We need the top of an outrunner motor's rotor, which ties magnet ring, shaft and propeller together. Heights are from the top face of the upper bearing, whose inner ring is 20.4 mm across and must carry this part.

- Magnet ring: steel, 114 mm outside, bored 112.2 mm at its top, which is at 6 mm; bonded.
- Shaft: 15.04 mm, pressed in; its 20 mm head sits on top at 21 mm.
- Propeller hub: on top at 21 mm, by four M4 screws on a 31 mm circle, reaching 10 mm down.
- Fixed parts below: a tower 42 mm across, bored 28 mm, up to 2 mm; windings out to 100 mm across, up to −1.5 mm.

It turns at up to 4,200 rpm with 7.5 N m and 190 N of lift. Cooling air rises through the windings and must get out at the rim. Yearly need: 400.

Run-out matters most, so the bell is turned from 6061-T6 with the ring's spigot and the shaft's bore in one chucking. The spigot is 112.12 mm, a 0.04 mm glue gap all round, and 4 mm long.

A 20 mm sleeve reaches down inside the tower to the bearing's inner ring. The bore is 21 mm long, up to the boss's top face. Lift pushes the boss against the shaft's head, so it doesn't rely on the press fit.

Between sleeve and rim the bell is hollowed to a 2 mm web, which saves mass and clears the tower. The 42 mm boss gives the hub's screws their full 10 mm of thread.

Ten slots, 3 mm high, open the rim for the air. They leave ten posts, each at least 6.6 mm wide and 2.5 mm thick. Peak torque puts 7.5 / 0.056 / 10 = 13 N on each, under 1 MPa.

The part in build123d (millimetres):

```python
"""Motor bell. The upper bearing's top face, from which the brief measures heights, is at z = 78."""

import math
from build123d import *

MOTOR_D = 114
BELL_Z = 84
BELL_TOP = 91
BOSS_D = 42
BOSS_TOP = 99
BELL_ROOM_R = (10.5, 54.5)
SHAFT_D = 15
BEARING_W = 9
BEARINGS_Z = (37, 69)
RING_D = MOTOR_D
SPIGOT_L = 4
RING_SKIRT = 0.9
AIR_SLOTS, AIR_SLOT_Z, AIR_SLOT_H, AIR_CUT_D, AIR_CUT_R = 10, 85, 3, 32, 62
BELL_WEB = 2
HUB_CIRCLE = 31
UP = (0, 0, 1)
HANG = (Align.CENTER, Align.CENTER, Align.MAX)
CUT = Mode.SUBTRACT


def at(x, y, z, up=UP):
    """The place of a screw or hole, with the head's side toward up."""
    return Location(Plane((x, y, z), z_dir=up))


def on(spots, z, up=UP):
    return [at(x, y, z, up) for x, y in spots]


def ring(radius, angles):
    return [(radius * math.cos(math.radians(a)), radius * math.sin(math.radians(a))) for a in angles]


HUB_SCREWS = ring(HUB_CIRCLE / 2, (0, 90, 180, 270))


def shape(*corners, plane=Plane.XY):
    """A polygon; a third number rounds that corner."""
    with BuildSketch(plane) as sketch:
        Polygon(*[c[:2] for c in corners], align=None)
        for c in corners:
            if len(c) == 3:
                fillet(sketch.vertices().sort_by_distance(c[:2])[0], c[2])
    return sketch.sketch


def spin_z(*corners, mode=Mode.ADD):
    """Revolves a half section of (r, z) about z."""
    revolve(shape(*corners, plane=Plane.XZ), Axis.Z, mode=mode)


def drill(places, d, depth):
    with Locations(*places):
        Cylinder(d / 2, depth, align=HANG, mode=CUT)


def bell_section():
    """(r, z) of the bell as turned: from the shaft's bore under it, round the rim to the boss."""
    r, spigot, bore, low = MOTOR_D / 2, RING_D / 2 - RING_SKIRT - 0.04, SHAFT_D / 2, BEARINGS_Z[1] + BEARING_W
    return [(bore + 0.4, low), (10, low), (10, BELL_Z - SPIGOT_L), (spigot - 0.5, BELL_Z - SPIGOT_L), (spigot, BELL_Z - SPIGOT_L + 0.5), (spigot, BELL_Z), (r, BELL_Z),
            (r, BELL_TOP - 1), (r - 1, BELL_TOP), (BOSS_D / 2 + 2, BELL_TOP), (BOSS_D / 2, BELL_TOP + 2), (BOSS_D / 2, BOSS_TOP), (bore + 0.8, BOSS_TOP), (bore, BOSS_TOP - 0.8), (bore, low + 0.4)]


with BuildPart() as bell:
    spin_z(*bell_section())
    spin_z(*[(r, BELL_Z - SPIGOT_L) for r in BELL_ROOM_R], *[(r, BELL_TOP - BELL_WEB) for r in BELL_ROOM_R[::-1]], mode=CUT)
    drill(on(ring(AIR_CUT_R, range(0, 360, 360 // AIR_SLOTS)), AIR_SLOT_Z + AIR_SLOT_H), AIR_CUT_D, AIR_SLOT_H)
    drill(on(HUB_SCREWS, BOSS_TOP), 4, BOSS_TOP - BELL_TOP + BELL_WEB)

result = bell.part
```
